Two opposed rollers carry the torque cam of a snowmobile's driven pulley. Radii are from the pulley's axis.

- Axle: ground steel, 7.95 mm, pointing radially outward.
- The cam's helical ramp spans radius 41 to 55 mm and runs 11 mm from the axle's centre. It presses with up to 2,600 N.
- Room along the axle: from a wall at radius 39.7 mm to a milled aluminium face at 57.2 mm. That face has a 10 mm threaded hole in its middle and is flat over a width of 14 mm. From 7.5 mm off the axle's centre, on the side away from the ramp, the raw casting stands up to 1.3 mm proud of it.
- The pulley spins at up to 8,000 rpm and throws the roller against the outer face while it must still turn freely.
- Dry, with belt dust, up to 100 °C.
- 24,000 a year.

The ramp's distance makes the roller 22 mm across, and a 14.2 mm tread covers nearly all of the ramp's width. I turn it from phenolic laminate rod, which runs dry on steel. The bore is 8.1 mm, 0.15 mm over the axle; at 2,600 N it carries about 2,600 / (7.95 x 14.7) = 22 MPa, so bore wear needs a test.

At 8,000 rpm the roller, about 6.4 g, pushes outward with 0.0064 x 0.0484 x 838² = 220 N. If its whole end rubbed, the drag would act far from the axle. So the outer end has a hub, 13 mm across and 1.5 mm long, and only this touches the milled face. Around the 10 mm hole that leaves 54 mm², or 4 MPa. The hub's length keeps the tread only 1.5 - 1.3 = 0.2 mm off the raw casting beside that face, so hub wear needs a test too. The bore's and tread's edges are chamfered 0.5 mm.

CAD program (FreeCAD, mm):

```python
"""Roller.

The origin is in the middle of its inner end, 41.5 mm from the pulley's axis when the hub touches the milled face. Z points outward along the axle.
"""

import FreeCAD as App
import Part
from FreeCAD import Vector

ROLLER_D = 22
ROLLER_W = 14.2
ROLLER_HUB_D, ROLLER_HUB_L = 13, 1.5  # on its outer end, for the thrust at speed
ROLLER_BORE = 8.1
EDGE = 0.5

hub_r = ROLLER_HUB_D / 2

body = Part.makeCylinder(ROLLER_D / 2, ROLLER_W)
hub = Part.makeCylinder(hub_r, ROLLER_HUB_L, Vector(0, 0, ROLLER_W))
bore = Part.makeCylinder(ROLLER_BORE / 2, ROLLER_W + ROLLER_HUB_L + 2, Vector(0, 0, -1))
roller = body.fuse(hub).cut(bore).Solids[0]

edges = [
    e
    for e in roller.Edges
    if isinstance(e.Curve, Part.Circle) and abs(e.Curve.Radius - hub_r) > 0.1
]
result = roller.makeChamfer(EDGE, edges)

Part.show(result)
```
